One gear is wanted for two places in a toy's walking drive, 200,000 pieces a year.

- Module 0.5, 20 degrees. It turns on a fixed 2 mm steel pin.
- In each place a large gear is driven, and a small one drives on.
- Place A, z from the small gear's free end: it drives two 40-tooth gears with a profile shift of -0.3 at z = 0 to 3.2, at 12.55 mm centres. Moving rods and discs pass at z = 3.3 to 9.8 and come within 3.4 mm of the axis.
- Place B: an 8-tooth motor pinion with a profile shift of +0.3 drives it at 12.55 mm centres. It drives the gear in place A at 13.05 mm centres, and sits 9.3 mm further along.
- The motor pinion covers z = 9.0 to 12.6 in place B.
- Torque: up to 57 mN m in place A at motor stall. Speed: about 1,800 rpm under load in place B.
- Greased once, quiet, no service.

At the given centres both places ask for 42 and 10 teeth, so one moulding serves them if its length suits both.

In place A the 21.7 mm wheel must lie beyond the rods, which end at z = 9.8. It starts at 10.3 and is 2.2 mm wide. A neck of 6.4 mm diameter joins it to the small gear and passes inside the rods' 3.4 mm limit. In place B the small gear, 7 mm long, covers z = 9.3 to 16.3 of the first gear and so the whole of its wheel. The second wheel lies within the motor pinion's width.

At stall the small gear's teeth carry 57 / 2.5 = 23 N, shared by two mates. A profile shift of +0.3 thickens their roots and leaves about 1 mm of wall over the bore. The wheel has -0.3, which keeps the centres standard.

Acetal runs well on steel. The bore is 2.1 mm for the 2 mm pin. All teeth form in one half of the mould, so both gears stay concentric.

The part in CadQuery (millimetres):

```python
"""Compound gear."""

import math
import cadquery as cq

DRAFT = 1.0
MODULE = 0.5
SHIFT = 0.3
BACKLASH = 0.08
WHEEL_TEETH = 42
PINION_TEETH = 10
GEAR_BORE = 2.1
COMPOUND_PINION, COMPOUND_HUB, COMPOUND_WHEEL = 7, 3.3, 2.2  # lengths along the axis


def polar(radius, angle):
    return radius * math.cos(math.radians(angle)), radius * math.sin(math.radians(angle))


def slope(angle):
    return math.tan(math.radians(angle))


def teeth(plane, count, module, shift=0, backlash=BACKLASH, top=0.9, root=1.25):
    """An involute gear of 20 degrees, with a tooth on +x."""
    pitch = module * count / 2
    base = pitch * math.cos(math.radians(20))
    tip, foot = pitch + module * (shift + top), pitch + module * (shift - root)
    involute = lambda r: math.tan(math.acos(base / r)) - math.acos(base / r)
    thick = module * (math.pi / 2 + 2 * shift * slope(20)) - backlash
    half = lambda r: math.degrees(thick / (2 * pitch) + involute(pitch) - involute(max(r, base)))
    start, step = foot if foot > base - 0.05 else base, 360 / count
    middle = (start + tip) / 2
    outline = plane
    for k in range(count):
        at = lambda r, way, tooth=k: polar(r, tooth * step + way * half(r))
        first = at(min(foot, start), -1)
        outline = outline.lineTo(*first) if k else outline.moveTo(*first)
        if start > foot:
            outline = outline.lineTo(*at(start, -1))
        outline = (
            outline.threePointArc(at(middle, -1), at(tip, -1))
            .lineTo(*at(tip, 1))
            .threePointArc(at(middle, 1), at(start, 1))
        )
        if start > foot:
            outline = outline.lineTo(*at(foot, 1))
    return outline.close()


wheel = COMPOUND_PINION + COMPOUND_HUB
pinion = teeth(cq.Workplane("XY"), PINION_TEETH, MODULE, SHIFT).extrude(COMPOUND_PINION)
hub = cq.Workplane("YX", origin=(0, 0, wheel)).circle(6.4 / 2).extrude(COMPOUND_HUB, taper=DRAFT)
rim = teeth(
    cq.Workplane("XY", origin=(0, 0, wheel)), WHEEL_TEETH, MODULE, -SHIFT, top=1
).extrude(COMPOUND_WHEEL)

result = (
    pinion.union(hub)
    .union(rim)
    .faces(">Z")
    .workplane(origin=(0, 0, 0))
    .cskHole(GEAR_BORE, GEAR_BORE + 2 * 0.3, 90)
)
```
